Behind an axis housing, an idler gear links a motor's pinion to a gear inside. This case holds the idler and carries the motor plate. Origin: housing face, in line with the inner gear's axis and level with the plate's seat; x right when looking outward from the housing, y outward, depth down; mm.

- Idler: Ø80, 26 wide, at (18.9, 18.7). It reaches into the housing through an 84 wide window. Its pin has a pressed Ø20 × 16 spigot and a shoulder at depth 48.
- Pinion: Ø60, at (34.8, 82.7), entering from above; its end washer reaches depth 45.
- Housing: M8 threads at x −43 and 107, depths 11 and 57; Ø8 dowels at depth 34.
- Plate: M8 at (−30, 11), (84, 11), (−23, 118), (90, 118); Ø8 dowels at (−23, 52), (90, 52).
- Load: 25 N m peak at the pinion; motor 16.5 kg.
- Grease inside, must not leak. Flat joints get flange sealant; the plate's front edge stands 0.5 mm off the housing.
- 60 a year.

The pin's hole has to stay square to the plate's seat, so I want one stiff block. Continuously cast iron bar is dense and mills easily, and at 60 a year it saves a pattern.

The block is 68 mm high and its body 130 × 130 mm. Two ears, 22 mm thick, take the housing screws and dowels.

From above, a Ø84 room clears the idler by 2 mm, and a 70 mm slot clears the pinion by 5 mm. The idler's room breaks through the front face to meet the window. It is open there right up to the plate's seat, so sealant must also fill the 0.5 mm gap between plate and housing, over a width of 75 mm.

Both meshes push the idler the same way: 2 × 25 / 0.028 = 1.8 kN on the pin. The floor is therefore 20 mm thick. The pin's hole is 17 mm deep and stays blind, so no grease escapes there.

CAD program (FreeCAD, mm):

```python
"""Gear case, drawn where it stands in the machine, with z up. The brief's origin lies at (-494, 208, 327), so its depth is 327 - z."""

import FreeCAD as App
import Part
from FreeCAD import Vector
from math import cos, radians, sin, tan

AXIS_Z = 430  # height of the housing's horizontal main axis
DOWEL_LENGTH = 30
SPOT_FACE = 1
HOUSING_Y = (-190, 208)
WHEEL_X = -494
WORM_CENTRES = 151
RADIAL_Z = 90
SHAFT_BEARING = (25, 52, 15)
SPUR_MODULE = 2
PINION_TEETH = 28
GEAR_TEETH = 40
TILT_IDLER_TEETH = 38
SPUR_WIDTH = 24
GEAR_LENGTH = 38
PIN_COLLAR, PIN_SPIGOT = 7, (20, 16)
TILT_TEETH_Z = RADIAL_Z + SHAFT_BEARING[2] + GEAR_LENGTH - SPUR_WIDTH
TILT_TRAIN_ANGLE = 14
MOTOR_SHAFT = 55
MOTOR_PLATE_TOP = AXIS_Z - TILT_TEETH_Z - SPUR_WIDTH + MOTOR_SHAFT
MOTOR_PLATE_THICK = 15
GEAR_CASE, GEAR_CASE_BODY = (-546, -378, 338, 259), (-526, -396)  # x from, x to, back, underside
FRONT = Vector(0, -1, 0)
DOWN = Vector(0, 0, -1)
UP = Vector(0, 0, 1)
PITCH = {3: 0.5, 4: 0.7, 5: 0.8, 6: 1, 8: 1.25, 10: 1.5, 12: 1.75, 16: 2}
CLEARANCE = {3: 3.4, 4: 4.5, 5: 5.5, 6: 6.6, 8: 9, 10: 11, 12: 13.5, 16: 17.5}
COUNTERBORE = {4: 8, 5: 10, 6: 11, 8: 14, 10: 18, 12: 22, 16: 26}


def outline(points, z):
    """A polygon at height z; a third number at a point is the radius of that corner."""
    ends, edges = [], []
    for before, here, after in zip(points[-1:] + points[:-1], points, points[1:] + points[:1]):
        p, r = Vector(here[0], here[1], z), here[2] if len(here) > 2 else 0
        u = (Vector(before[0], before[1], z) - p).normalize()
        v = (Vector(after[0], after[1], z) - p).normalize()
        half = u.getAngle(v) / 2
        middle = p + (u + v).normalize() * (r / sin(half) - r)
        ends.append((p + u * (r / tan(half)), middle, p + v * (r / tan(half)), r))
    for (start, middle, end, r), following in zip(ends, ends[1:] + ends[:1]):
        if r:
            edges.append(Part.Arc(start, middle, end).toShape())
        edges.append(Part.LineSegment(end, following[0]).toShape())
    return Part.Face(Part.Wire(edges))


def slot(a, b, width):
    r = width / 2
    u = (b - a).normalize()
    v = Vector(-u.y, u.x, 0)
    return Part.Face(Part.Wire([
        Part.LineSegment(a - v * r, b - v * r).toShape(),
        Part.Arc(b - v * r, b + u * r, b + v * r).toShape(),
        Part.LineSegment(b + v * r, a + v * r).toShape(),
        Part.Arc(a + v * r, a - u * r, a - v * r).toShape(),
    ]))


def tapped(size, thread):
    """Diameters and depths of a blind tapped hole."""
    pitch = PITCH[size]
    return [(size, thread), (round((size - pitch) * 10 + 0.01) / 10, thread + round(3 * pitch))]


def clear(size, depth, sunk):
    """Diameters and depths of a counterbored through hole."""
    return [(COUNTERBORE[size], sunk), (CLEARANCE[size], depth + 0.5)]


def drill(shape, at, way, steps, above=11):
    """Cuts like holes, given their mouths, the way into the metal, and the diameter and depth of each step."""
    for p in at:
        for d, depth in steps:
            shape = shape.cut(Part.makeCylinder(d / 2, above + depth, p - way * above, way))
    return shape


def centres(*teeth):
    return SPUR_MODULE * sum(teeth) / 2


def tip_d(teeth):
    return SPUR_MODULE * (teeth + 2)


GEAR_CASE_TOP = MOTOR_PLATE_TOP - MOTOR_PLATE_THICK
GEAR_CASE_FLOOR = AXIS_Z - TILT_TEETH_Z - SPUR_WIDTH - 1 - PIN_COLLAR

# the train runs to the back from the worm, turned towards +x
TRAIN_WAY = Vector(sin(radians(TILT_TRAIN_ANGLE)), cos(radians(TILT_TRAIN_ANGLE)), 0)
TILT_IDLER = Vector(WHEEL_X, WORM_CENTRES, GEAR_CASE_FLOOR) + TRAIN_WAY * centres(GEAR_TEETH, TILT_IDLER_TEETH)
TILT_PINION = TILT_IDLER + TRAIN_WAY * centres(PINION_TEETH, TILT_IDLER_TEETH)

IDLER_ROOM = SPUR_MODULE * (TILT_IDLER_TEETH + 2) + 4
GEAR_CASE_EAR = 22
EAR_Y = HOUSING_Y[1] + GEAR_CASE_EAR
EAR_XS = (GEAR_CASE[0] + 9, GEAR_CASE[1] - 9)
GEAR_CASE_HOLES = [Vector(x, EAR_Y, z) for x in EAR_XS for z in (GEAR_CASE[3] + 11, GEAR_CASE_TOP - 11)]
GEAR_CASE_DOWELS = [Vector(x, EAR_Y, (GEAR_CASE[3] + GEAR_CASE_TOP) / 2) for x in EAR_XS]
GEAR_CASE_TAPS = [Vector(x, y, GEAR_CASE_TOP) for x, y in ((-524, 219), (-410, 219), (-517, 326), (-404, 326))]
GEAR_CASE_TOP_DOWELS = [Vector(p.x, 260, GEAR_CASE_TOP) for p in GEAR_CASE_TAPS[2:]]


def gear_case_outline():
    (x0, x1, back, underside), (x2, x3), front = GEAR_CASE, GEAR_CASE_BODY, HOUSING_Y[1]
    ear = front + GEAR_CASE_EAR
    return outline([(x0, front), (x1, front), (x1, ear), (x3, ear, 11), (x3, back, 8), (x2, back, 8), (x2, ear, 11), (x0, ear)], underside)


case = gear_case_outline().extrude(UP * (GEAR_CASE_TOP - GEAR_CASE[3]))

# rooms for the idler and the motor's pinion
room_depth = GEAR_CASE_TOP - GEAR_CASE_FLOOR
case = case.cut(Part.makeCylinder(IDLER_ROOM / 2, room_depth, TILT_IDLER))
case = case.cut(slot(TILT_IDLER, TILT_PINION, tip_d(PINION_TEETH) + 10).extrude(UP * room_depth))

# housing screws and dowels
case = drill(case, GEAR_CASE_HOLES, FRONT, clear(8, GEAR_CASE_EAR, SPOT_FACE))
case = drill(case, GEAR_CASE_DOWELS, FRONT, [(8, GEAR_CASE_EAR + 0.5)])

# motor plate screws and dowels
case = drill(case, GEAR_CASE_TAPS, DOWN, tapped(8, 16))
case = drill(case, GEAR_CASE_TOP_DOWELS, DOWN, [(8, DOWEL_LENGTH - MOTOR_PLATE_THICK + 3)])

# idler pin
case = drill(case, [TILT_IDLER], DOWN, [(PIN_SPIGOT[0], PIN_SPIGOT[1] + 1)])

result = case.removeSplitter()
Part.show(result)
```
